This is the cooled backbone of a 3 kW power module that loses 200 W; 480 a year are needed. With x from the middle and y up from the lower end, its front face carries two circuit boards on M3 posts at (-108, 45), (36, 45), (-108, 155), (36, 155), (60, 21), (108, 21), (60, 155) and (108, 155), two transistors on M3 at (-60, 124) and (-12, 124), and heavy parts on M5 at (-60, 21), (-84, 215), (-12, 222), (84, 222), (-84, 312) and (84, 312). It stands upright between two sheets 360 mm apart, held at each end by M6 screws at x = ±96, 6 mm behind the face; 0.025 m³/s of filtered air flows down through windows 225 mm wide, 18 to 58 mm behind the face, and a 245 mm wide cover, with a duct over it that closes the fins 57.5 mm behind the face, is held by M4 screws in the sides at y = 70 and 290, 6 mm behind the face. The earth core of the module's 400 V cable ends on the front face at (0, 30).

Air flows one way over a constant section, so an extruded 6063 profile sawn to 360 mm suits, and 480 pieces a year justify its simple die.

The base is 12 mm thick. That spreads the transistors' heat, gives every M3 and M5 screw a full thread, and leaves 3 mm of metal on each side of the M6 threads in the ends.

Eleven fins, 45 mm high and 5 mm thick, reach 57 mm behind the face and so fill the air windows. The gaps are 19 mm, only 2.4 times as deep as wide, which is easy to extrude. Fins and base together offer the air about 0.39 m². The air moves at 0.025 / 0.0086 = 2.9 m/s; with some 16 W/m²K, 200 W should warm the sink by about 30 K, which is still to be tested.

Fin roots are rounded by 2 mm and tips by 1 mm.

The earth core has an M5 thread of its own, 10 mm deep, in the front face at (0, 30); without it, nothing sure would earth the sink if a live wire touched it. The middle fin stands behind this spot, so the thread is blind, and its core hole runs 0.4 mm into the fin's root. The module's designer is asked for an M5 x 10 screw with a toothed washer, to hold the core's lug.

The model, in CadQuery:

```python
"""Heat sink."""

import cadquery as cq

SIDES = (1, -1)  # right, left
PITCH = {3: 0.5, 4: 0.7, 5: 0.8, 6: 1, 8: 1.25, 10: 1.5, 12: 1.75, 16: 2, 20: 2.5, 24: 3}
SINK_W, SINK_L, SINK_BASE, FIN_H, FIN_T, FIN_PITCH, FINS = 245, 360, 12, 45, 5, 24, 11
SINK_END_X, SINK_SIDE_Y = 96, (70, 290)
BOARD_EDGE = 6
BOARD_Y = 100
POWER_BOARD, POWER_X, GATE_BOARD, GATE_X, GATE_Y = (156, 122), -36, (60, 146), 84, 88
IGBT_AT = [(-60, 124), (-12, 124)]
RECTIFIER_AT = (-60, 21)
EARTH_AT = (0, 30)
CHOKE_AT, TRANSFORMER_AT, TRANSFORMER_FEET, DOUBLER_Y, DOUBLER_FEET = (-84, 215), (36, 222), 48, 312, 84


def drill(d, plane, origin, points, depth):
    """Hole cutters from a workplane; a negative depth runs against its normal."""
    return cq.Workplane(plane, origin=origin).pushPoints(points).circle(d / 2).extrude(depth)


def tap_blind(d, plane, origin, points, depth):
    """A thread of that depth, in a core hole three pitches deeper."""
    way = 1 if depth > 0 else -1
    thread = drill(d, plane, origin, points, depth)
    core = drill(round(d - PITCH[d], 1), plane, origin, points, depth + way * 3 * PITCH[d])
    return thread.union(core)


def corners(size, edge):
    return [(s * (size[0] / 2 - edge), k * (size[1] / 2 - edge)) for s in SIDES for k in SIDES]


BOARD_POSTS = [(x0 + x, y0 + y) for size, x0, y0 in ((POWER_BOARD, POWER_X, BOARD_Y), (GATE_BOARD, GATE_X, GATE_Y)) for x, y in corners(size, BOARD_EDGE)]
COIL_SCREWS = [*[(TRANSFORMER_AT[0] + s * TRANSFORMER_FEET, TRANSFORMER_AT[1]) for s in SIDES], *[(s * DOUBLER_FEET, DOUBLER_Y) for s in SIDES], CHOKE_AT, RECTIFIER_AT]


def sink_section():
    """The extruded profile, as (x, z)."""
    points = [(-SINK_W / 2, 0)]
    for k in range(FINS):
        x = (k - (FINS - 1) / 2) * FIN_PITCH
        if k > 0:
            points.append((x - FIN_T / 2, -SINK_BASE))
        points += [(x - FIN_T / 2, -SINK_BASE - FIN_H), (x + FIN_T / 2, -SINK_BASE - FIN_H)]
        if k < FINS - 1:
            points.append((x + FIN_T / 2, -SINK_BASE))
    return [*points, (SINK_W / 2, 0)]


part = (
    cq.Workplane("XZ")
    .polyline(sink_section())
    .close()
    .extrude(-SINK_L)
    .edges("|Y exc (>Z or <Z)")  # fin roots
    .fillet(2)
    .edges("|Y and <Z")  # fin tips
    .fillet(1)
    .edges("|Y and >Z")
    .fillet(0.5)
)
part = part.cut(drill(3, "XY", (0, 0, 0), BOARD_POSTS + IGBT_AT, -SINK_BASE))
part = part.cut(drill(5, "XY", (0, 0, 0), COIL_SCREWS, -SINK_BASE))
part = part.cut(tap_blind(5, "XY", (0, 0, 0), [EARTH_AT], -10))  # earth core; the hole ends in the middle fin's root
for s in SIDES:
    part = part.cut(tap_blind(4, "YZ", (s * SINK_W / 2, 0, 0), [(y, -SINK_BASE / 2) for y in SINK_SIDE_Y], -s * 10))
    part = part.cut(tap_blind(6, "XZ", (0, (1 - s) * SINK_L / 2, 0), [(k * SINK_END_X, -SINK_BASE / 2) for k in SIDES], -s * 15))

result = part
```
